A toy off-road truck rolls on its two rear wheels and shows two more in front, so 400,000 identical wheels are needed a year. Each turns freely on a 2.5 mm steel pin, which at the rear lies 20 mm above the floor. Measured from the middle of the tread, outward positive, the axle boss ends at −3.5 mm, the underside of the pin's 4.6 mm head is at +3.0 mm, and the arch wall is at −7.8 mm; in front, bosses on that wall reach −2.0 mm, between 10 and 17.5 mm from the axis. A hub cap, 20.8 mm across, covers the pin's head and sits at +2.8 mm. Indoors on hard floors, a child leaning on the toy can put 70 N on one wheel.

The axle height sets the diameter at 40 mm, and a 14 mm width gives the heavy off-road look. A solid wheel that wide would sink and cool slowly, so this one is an ABS injection moulding, hollow from the inner side, which also clears the arch's bosses, with a tread 2 mm thick at its middle band, 1.5 to 1.8 mm beside it and 1 to 1.4 mm under the notches.

The bearing runs from −3.2 to +2.8 mm. That leaves 0.5 mm of end play between boss and pin head, and puts the bearing almost under the middle of the tread, so the load hardly tilts the wheel. The bore is 2.7 mm; 70 N over 2.5 × 6 mm is 4.7 MPa. Four 1 mm ribs brace the hub against the web.

A 21 mm recess takes the cap. The tread has 60 notches on each side of a slightly crowned middle band. The mould parts round that band, so both rows of notches draw freely.

The model, in CadQuery:

```python
"""Wheel."""

import math
import cadquery as cq

WALL = 1.5
PIN_RUN = 2.7
WHEEL_D, WHEEL_WIDTH, WHEEL_Y = 40, 14, 43.5
TREADS = 60
HUB_D = 21
WHEEL_PIN_Y = 46.5


def lean(length, angle):
    return abs(length) * math.tan(math.radians(angle))


def rect(u0, u1, v0, v1, level):
    return cq.Wire.makePolygon([cq.Vector(u, v, level) for u, v in ((u0, v0), (u1, v0), (u1, v1), (u0, v1))], close=True)


r, w, seat = WHEEL_D / 2, WHEEL_WIDTH / 2, WHEEL_PIN_Y - WHEEL_Y - 0.2
half = [(r - 0.4, -w + 1.2), (r - 0.25, -0.7), (r - 0.01, -0.55), (r, 0), (r - 0.01, 0.55), (r - 0.25, 0.7), (r - 0.35, w - 2.6), (r - 0.7, w - 1.4), (r - 1.6, w - 0.6), (r - 3.2, w - 0.2)]
half += [(r - 3.3, w + 0.05), (r - 3.9, w + 0.05), (r - 4, w - 0.2), (r - 5.2, w - 0.2), (r - 5.3, w)]  # rings on the side wall
profile = [
    (r - 1.9, -w), (r - 1.1, -w), *half, (12.5, w), (11.6, w - 0.5),
    (HUB_D / 2, w - 1.2), (HUB_D / 2, seat), (PIN_RUN / 2, seat), (PIN_RUN / 2, -3.2), (2.8, -3.2),
    (2.9, seat - WALL), (12, seat - WALL), (12.4, w - 1.9), (r - 3.4, w - 1.9), (r - 2.1, w - 3.2),
]
wheel = cq.Workplane("XZ").polyline(profile).close().revolve(360, (0, 0, 0), (0, 1, 0))

for s in (1, -1):
    notch = cq.Solid.makeLoft(
        [
            rect(-0.7, 1, -0.3, 0.3, s * 1.1),
            rect(-0.85, 1, -0.38, 0.38, s * (w - 2.4)),
            rect(-2 if s > 0 else -1, 1, -0.45, 0.45, s * w),
        ],
        True,
    )
    notches = cq.Workplane("XY").polarArray(r, 0, 360, TREADS).eachpoint(lambda loc: notch.moved(loc))
    wheel = wheel.cut(notches)

inset = lean(seat - 1, 1)
rib = cq.Solid.makeLoft(
    [rect(-4.5, 4.5, -0.5, 0.5, seat - 1), rect(-4.5 + inset, 4.5 - inset, -0.5 + inset, 0.5 - inset, 0)],
    True,
)
ribs = cq.Workplane("XY").polarArray(7, 0, 360, 4).eachpoint(lambda loc: rib.moved(loc))
wheel = wheel.union(ribs)

result = wheel
```
